Please design the near side member of a pallet roller track. Lengths run from the track's open end, heights from the tops of the legs.

Sixteen rollers, 60 in diameter, lie at 165 up, the first at 55 and then every 150. An M8 screw from outside holds each axle end. The axle faces stand 644 from the track's middle. A loaded pallet of 1,200 kg stands on eight rollers.

Legs at 43, 1,162 and 2,281 each take two M8 screws, ±32 along and 669 from the middle. A cross tie below takes two M6 at 685 and 725, on the same line. An end plate slips over the closed end, 2,385 along, with M6 screws above and below at 2,365. Sensor stands on M10 screws go at about 466 and 2,196, 67 up, and need some adjustment lengthwise. Users may want closer rollers later. 20 a year.

The member is a beam on three legs that also locates sixteen axles. A channel folded from 3 mm S235 does this, with every hole laser-cut in the flat.

It opens outward, so the web's smooth face meets the axles, and the axle, leg and tie screws are reached from outside. Only the sensor stands' M10 screws go in from the inside, below the rollers. It is 209 high with flanges out to 687, and the upper edge is turned down by 35 to stiffen it.

Each axle end brings 1,200 × 9.81 / 16 = 736 N, or 4.9 N/mm. Over the 1,119 between legs that bends the channel by about 770 N m, roughly 17 MPa.

Between the axle holes lie fifteen spare ones, which halve the pitch for closer rollers. Slots of 44 × 11 give the sensor stands 33 mm of adjustment; there is a third at 1,624. Sheet of 3 mm is too thin to tap, so the end plate's screws go into clinch nuts in 8.7 holes.

CAD program (FreeCAD, mm):

```python
"""Pallet near frame."""

import FreeCAD as App
import Part
from FreeCAD import Vector

CLEAR = {3: 3.4, 4: 4.5, 5: 5.5, 6: 6.6, 8: 9, 10: 11, 12: 13.5, 16: 17.5, 20: 22}  # ISO 273 clearance holes
CLINCH_D = 8.7  # the hole of a self-clinching nut M6, wherever sheet is too thin to tap


def grid(us, vs):
    return [(u, v) for u in us for v in vs]


def row(first, pitch, count):
    return tuple(first + pitch * k for k in range(count))


def both(size):
    return (-size, size)


def shifted(points, du, dv):
    return [(u + du, v + dv) for u, v in points]


# Pallet conveyor
XS = (-1890, 495)
HALF = 647
ZS = (305, 514)
LIP = 35
AXLE_Z = 470
ROLLERS = row(-1835, 150, 16)
LEGS = (-1847, -728, 391)

RAIL_T, RAIL_FLANGE = 3, 40
LEG_D = 60
LEG_BOLTS = grid(both(32), (-12,))
PALLET_SLOTS = grid((-1424, -266, 306), (372,))
END_SCREW_X = 475
PALLET_TIE_X = -1185
TIE_SCREWS = both(20)


def own(points):
    """Places (x, z) in the cell, as the conveyor's own."""
    return shifted(points, -XS[0], -ZS[0])


def fillet_along_x(shape, radius, corners):
    """Rounds the edges along x that pass through the corners (y, z)."""
    edges = [
        e for e in shape.Edges
        if e.BoundBox.XLength > 1
        and any(abs(e.CenterOfMass.y - y) < 0.01 and abs(e.CenterOfMass.z - z) < 0.01 for y, z in corners)
    ]
    return shape.makeFillet(radius, edges)


def bore_y(span, d, points):
    return [Part.makeCylinder(d / 2, span[1] - span[0], Vector(x, span[0], z), Vector(0, 1, 0)) for x, z in points]


def bore_z(span, d, points):
    return [Part.makeCylinder(d / 2, span[1] - span[0], Vector(x, y, span[0])) for x, y in points]


def slots(span, points, length, width):
    r = width / 2
    half = length / 2 - r
    cutters = []
    for x, z in points:
        def at(dx, dz):
            return Vector(x + dx, span[0], z + dz)

        wire = Part.Wire([
            Part.LineSegment(at(-half, -r), at(half, -r)).toShape(),
            Part.Arc(at(half, -r), at(half + r, 0), at(half, r)).toShape(),
            Part.LineSegment(at(half, r), at(-half, r)).toShape(),
            Part.Arc(at(-half, r), at(-half - r, 0), at(-half, -r)).toShape(),
        ])
        cutters.append(Part.Face(wire).extrude(Vector(0, span[1] - span[0], 0)))
    return cutters


length = XS[1] - XS[0]
high = ZS[1] - ZS[0]
flange_y = -(HALF + RAIL_FLANGE - LEG_D / 2 - LEG_BOLTS[0][1])
frame_bolts = [x + dx - XS[0] for x in LEGS for dx, _ in LEG_BOLTS]
END_SCREW = END_SCREW_X - XS[0]
TIE_BOLTS = [PALLET_TIE_X + x - XS[0] for x in TIE_SCREWS]

# A channel that opens outward
t = RAIL_T
inside, edge = -(HALF - t), -(HALF + RAIL_FLANGE)
web = (-HALF, inside)
section = [
    (edge, 0), (inside, 0), (inside, high), (edge, high), (edge, high - LIP),
    (edge + t, high - LIP), (edge + t, high - t), (inside - t, high - t), (inside - t, t), (edge, t),
]
profile = Part.makePolygon([Vector(0, y, z) for y, z in section + section[:1]])
frame = Part.Face(profile).extrude(Vector(length, 0, 0))

# bends have the inside radius RAIL_T
frame = fillet_along_x(frame, 2 * t, section[1:4])
frame = fillet_along_x(frame, t, section[6:9])

axles = own(grid(ROLLERS, (AXLE_Z,)))
cutters = bore_y(web, CLEAR[8], axles)
# spare holes halve the pitch
cutters += bore_y(web, CLEAR[8], shifted(axles[1:], (ROLLERS[0] - ROLLERS[1]) / 2, 0))
cutters += bore_z((0, t), CLEAR[8], grid(frame_bolts, (flange_y,)))
# clinch nuts lie along the lower and the upper flange
for z in (0, high - t):
    cutters += bore_z((z, z + t), CLINCH_D, [(END_SCREW, flange_y)])
cutters += bore_z((0, t), CLEAR[6], grid(TIE_BOLTS, (flange_y,)))
cutters += slots(web, own(PALLET_SLOTS), 44, 11)

result = frame.cut(cutters)
Part.show(result)
```
